A desktop printer's base is a folded shell of 2 mm steel, open at its end, and this part closes that end flush, without a visible seam, and takes the front foot there. Measured from the shell's rear lower edge, its outer profile runs through (0, 0), (0, 52.5), (8, 62.5), (116, 62.5), (168, 10.5) and (168, 0) mm, forward and up, with inside bend radii of 1.5 mm, and a flange runs 21 mm forward under the rear. The foot is 20 mm across and sits under a 1.5 mm steel bottom cover, which lies against the shell's lower edge; its M3 screw comes from below through both, 147 mm from the rear and 14 mm in from the end face, and may have to carry 50 N when the machine rocks on two feet. We need 3,000 a year, for indoor use, where hands will touch the outside.

The wall has to vanish into the shell, so I make it of the same 2 mm DC01 and let its outline follow the shell's inner faces. It drops into the open end, is welded along the seam and ground flush, and the two are powder-coated together. Laser cutting handles the odd outline without a die.

The foot needs a level seat, and the wall can supply it. A tab 24 mm wide is bent inward by 24 mm along the lower edge, ending against the shell's front. A 1 mm relief at its other side lets it bend without tearing the wall. A 4.2 mm hole takes an M3 clinch nut, because nobody can hold a loose nut once the base is closed.

The foot's 50 N acts 10.5 mm from the bend. That gives 525 N mm on a section of 24 x 2² / 6 = 16 mm³, or 33 MPa, which is low for this steel. Tumbling breaks the cut edges before welding.

The part in CadQuery (millimetres):

```python
"""End wall. x runs from the shell's other end to this wall's outer face at 280, y forward from the rear, and z up from the table, 13.5 below the shell's lower edge."""

import math
import cadquery as cq

T, THIN, BEND_R = 2, 1.5, 1.5  # housing steel; light steel; inside radius of all bends
BEND = T + BEND_R  # a bend's outside radius in housing steel
CLINCH_HOLE = 4.2
BASE_W, BASE_D = 280, 168
FOOT_H = 12
BASE_Z = FOOT_H + THIN  # the shell's lower edge
DECK_Z = 76
CHAMFER_Y, CHAMFER_Z = 8, 10  # along the rear edge
SLOPE_Y, SLOPE = 116, 45  # where the sloped front leaves the deck
LIP_Z = DECK_Z - (BASE_D - SLOPE_Y) * math.tan(math.radians(SLOPE))
FOOT_TAB = 24
FOOT_TABS = (21, 142)
FOOT = (BASE_W - 14, 147)

BASE_PROFILE = [(BASE_D, BASE_Z), (BASE_D, LIP_Z), (SLOPE_Y, DECK_Z), (CHAMFER_Y, DECK_Z), (0, DECK_Z - CHAMFER_Z), (0, BASE_Z)]

x = BASE_W
tab, top = (FOOT_TABS[1], BASE_D - T), BASE_Z + BEND + 0.5
relief_y = tab[0] - 1

# The wall fits inside the folded shell
wall = (
    cq.Workplane("YZ", origin=(x, 0, 0))
    .polyline(BASE_PROFILE)
    .close()
    .offset2D(-T)
    .extrude(-T)
    .edges("|X")
    .fillet(BEND_R)
)

# Between the shell's rear foot tab and this wall's own tab it reaches the lower edge
lower_edge = cq.Workplane("XY").box(T, relief_y - FOOT_TABS[0], T, centered=False).translate((x - T, FOOT_TABS[0], BASE_Z))
relief = cq.Workplane("XY").box(T, BASE_D - relief_y, top - BASE_Z, centered=False).translate((x - T, relief_y, BASE_Z))
wall = wall.union(lower_edge).cut(relief)  # with a bend relief

foot_tab = (
    cq.Workplane("XZ", origin=(0, tab[0], 0))
    .moveTo(x - FOOT_TAB, BASE_Z)
    .lineTo(x - BEND, BASE_Z)
    .tangentArcPoint((x, BASE_Z + BEND), relative=False)
    .lineTo(x, top)
    .lineTo(x - T, top)
    .lineTo(x - T, BASE_Z + BEND)
    .tangentArcPoint((x - BEND, BASE_Z + T), relative=False)
    .lineTo(x - FOOT_TAB, BASE_Z + T)
    .close()
    .extrude(-(tab[1] - tab[0]))
)
clinch_hole = cq.Workplane("XY", origin=(*FOOT, BASE_Z)).circle(CLINCH_HOLE / 2).extrude(T)

result = wall.union(foot_tab).cut(clinch_hole)
```
